We need the top of a USB hub for a toy-system robot. Measure from the middle of the hub's underside. The base below is 31.8 × 39.8 mm, and its lip, 29.2 × 37.2 mm, locates the cover at z = 3.2.

Two motor plugs press on side by side at (±8, 12), their leads leaving toward +y. Each plug is 15.8 mm square and 4.8 mm high, and grips four 4.88 mm studs, 1.7 mm high and 8 mm apart. It has a keyway 1.4 × 2.8 mm, 4.9 mm behind its middle toward +y, and takes a row of four contacts, 0.64 mm square and 2.54 mm apart, at its middle. With plugs on, the top should be level at z = 19.2, so more elements can be stacked.

The board's upper face is at z = 7.6. Two 2.2 mm tapping screws at (±8, -12) come up through it to z = 14.3. A cord grommet, 4.4 mm high and with a 4.4 mm neck, sits in the front wall with its middle at z = 13. A tongue of the base, 4.4 mm wide, reaches up to z = 10.8 and carries it. Two a year.

Tapping screws and repeated plugging ask for a tough material, so I sinter the cover from PA12 with 1.2 mm walls. Powder leaves studs a little rough, and those at the two ports are milled true so that the plugs seat alike.

The front stands at z = 19.2. From y = 4 back, a deck drops by the plug's 4.8 mm to z = 14.4, which makes the tops level. An 11 × 1.6 mm slot at each port lets the contacts through. A rib 1 × 2.4 mm fits the keyway, so a plug goes on one way only.

Two 4.6 mm bosses hang from the roof down to the board and clamp it. Their 1.7 mm pilot holes are 8.4 mm deep, and the screws use 6.7 mm.

A notch 4.8 mm wide, open at the bottom, takes the cord's grommet, so the cord needn't be threaded. The front top edge is rounded to 4 mm, so that row has no studs.

The part in CadQuery (millimetres):

```python
"""Hub cover."""

import cadquery as cq

PITCH = 8
PLAY = 0.2  # an element is this much short of its pitches
BRICK_H = 9.6
PLATE_H = 3.2
STUD_D = 4.88  # 0.08 tight between the walls and posts of the element above
STUD_H = 1.7
SOCKET_H = 2
WALL = 1.2
BOARD_T = 1.6
SCREW_BOSS_D = 4.6  # for TAPPING 2.2
SCREW_PILOT_D = 1.7
HUB_STUDS = (4, 5)
HUB_H = 2 * BRICK_H
PLUG_H = BRICK_H / 2
HUB_DECK_Z = HUB_H - PLUG_H
HUB_STEP_Y = PITCH / 2
HUB_PORTS = [(-PITCH, 1.5 * PITCH), (PITCH, 1.5 * PITCH)]
HUB_SCREWS = [(-PITCH, -1.5 * PITCH), (PITCH, -1.5 * PITCH)]
HUB_BOARD_Z = 6
HUB_CORD_Z = 13
HUB_WALL_Y = (PLAY + WALL - HUB_STUDS[1] * PITCH) / 2
GROMMET = (7.4, 3.6, 4.4)
GROMMET_NECK = 4.4
CONTACT_SLOT = (11, 1.6)
PLUG_KEY = (1, 2.4)  # a rib that lets a plug on one way only
PLUG_KEY_Y = 4.9
HUB_NOSE_R = 4


def row(count):
    """Places of count holes or studs about the middle."""
    return [(k - (count - 1) / 2) * PITCH for k in range(count)]


def cord_notch():
    """The notch in the cover's front wall: the grommet slides into it, and a tongue of the base closes it."""
    return (
        cq.Workplane("XY", origin=(0, HUB_WALL_Y, PLATE_H))
        .rect(GROMMET_NECK + 2 * PLAY, 2 * WALL)
        .extrude(HUB_CORD_Z + GROMMET[2] / 2 - PLATE_H)
    )


def hub_shape(less):
    """The cover's outside, or with less = its wall, its inside: a tall front and a low deck for the plugs."""
    width, length = (n * PITCH - PLAY - 2 * less for n in HUB_STUDS)
    step = (
        cq.Workplane("YZ", origin=(0, HUB_STEP_Y - less, HUB_DECK_Z - less))
        .rect(length, PITCH, centered=False)
        .extrude(width, both=True)
    )
    return (
        cq.Workplane("XY", origin=(0, 0, PLATE_H))
        .rect(width, length)
        .extrude(HUB_H - PLATE_H - less)
        .faces(">Z")
        .edges("<Y")
        .fillet(HUB_NOSE_R - less)
        .cut(step)
    )


def make_hub_cover():
    foot = HUB_BOARD_Z + BOARD_T
    boss = HUB_H - WALL - foot
    studs = (
        cq.Workplane("XY")
        .pushPoints([(x, y, HUB_H if y < HUB_STEP_Y else HUB_DECK_Z) for x in row(HUB_STUDS[0]) for y in row(HUB_STUDS[1])[1:]])
        .cylinder(STUD_H, STUD_D / 2, centered=(True, True, False))
    )
    screws = cq.Workplane("XY", origin=(0, 0, foot)).pushPoints(HUB_SCREWS)
    bosses = screws.circle(SCREW_BOSS_D / 2).extrude(boss)
    pilots = (
        cq.Workplane("XY", origin=(0, 0, foot))
        .pushPoints(HUB_SCREWS)
        .circle(SCREW_PILOT_D / 2)
        .extrude(boss - SOCKET_H)
    )
    slots = (
        cq.Workplane("XY", origin=(0, 0, HUB_DECK_Z))
        .pushPoints(HUB_PORTS)
        .rect(*CONTACT_SLOT)
        .extrude(-WALL)
    )
    keys = (
        cq.Workplane("XY", origin=(0, PLUG_KEY_Y, HUB_DECK_Z))
        .pushPoints(HUB_PORTS)
        .rect(*PLUG_KEY)
        .extrude(STUD_H)
    )
    return (
        hub_shape(0)
        .cut(hub_shape(WALL))
        .union(studs)
        .union(bosses)
        .cut(pilots)
        .cut(slots)
        .union(keys)
        .cut(cord_notch())
    )


result = make_hub_cover()
```
